This part carries a drone's rotor arm from the frame to the coupling outside the hull. Zero is where its axis crosses the middle of the inner frame rib; distances run outward along the axis.

- Inner rib: 6.35 mm thick, bore 35.3 mm. The axis rises 7° through it. An upright 3 mm dowel comes down its centre.
- Outer rib: the same bore, at 68.5 mm.
- Coupling socket: bore 35.1 mm, from 227.3 mm to a shoulder at 262.3 mm. A 3 mm dowel enters it from below at 256.3 mm.
- A round connector, 33.0 mm across, sits in the outer end, and its leads run inward.

The rotor pulls square to the axis with 75 N at 827 mm. Outdoor air, light weight, 400 a year.

The neighbours ask for a round tube: under 35.1 mm outside and over 33.0 mm inside. Drawn 6061-T6 tube of 34.925 mm with a 0.9 mm wall fits both, with 0.09 mm round it for adhesive in the socket and 0.19 mm in the ribs.

Bending is greatest at the outer rib: 75 N x 0.759 m = 57 N m. The tube's section modulus is 798 mm³, so the stress is 71 MPa, a quarter of the yield.

It is sawn to 269 mm. That reaches the socket's shoulder and stands 6.7 mm inside the inner rib's middle.

Two 3.1 mm holes are drilled in a jig, with room for bonded 3 mm dowels. One is in the top, 8.8 mm from the inner end, and leans 7° to match the upright dowel. The other is in the bottom, 6 mm from the outer end. Neither lies at the section with the most bending. Anodising protects the tube.

The model, in CadQuery:

```python
"""Arm stub. z runs outward from its inner end, which lies 6.7 mm inside the inner rib's middle; x points down."""

import math
import cadquery as cq


def sin(degrees):
    return math.sin(math.radians(degrees))


def cos(degrees):
    return math.cos(math.radians(degrees))


DIHEDRAL = 7
TUBE_D = 34.925
TUBE_WALL = 0.9
STUB_FROM = 86
JOINT_AT = 396
SOCKET_DEPTH = 38
SOCKET_LAND = 3
PIN_PLAY = 3.1
SOCKET_PIN_AT = -47
RIB_RADII = (92, 160)

STUB_L = JOINT_AT - SOCKET_DEPTH - SOCKET_LAND - STUB_FROM
SOCKET_PIN_Z = JOINT_AT + SOCKET_PIN_AT - STUB_FROM
# the rib's pin stands upright, so it leans by the dihedral in the stub
RIB_PIN_Z = (RIB_RADII[0] + TUBE_D / 2 * sin(DIHEDRAL)) / cos(DIHEDRAL) - STUB_FROM
STUB_HOLES = [
    cq.Plane(origin=(TUBE_D / 2, 0, SOCKET_PIN_Z), xDir=(0, 1, 0), normal=(1, 0, 0)),
    cq.Plane(origin=(-TUBE_D / 2, 0, RIB_PIN_Z), xDir=(0, 1, 0), normal=(-cos(DIHEDRAL), 0, sin(DIHEDRAL))),
]

stub = cq.Workplane("XY").circle(TUBE_D / 2).circle(TUBE_D / 2 - TUBE_WALL).extrude(STUB_L)
for plane in STUB_HOLES:
    stub = stub.cut(cq.Workplane(plane).circle(PIN_PLAY / 2).extrude(2, both=True))

result = stub
```
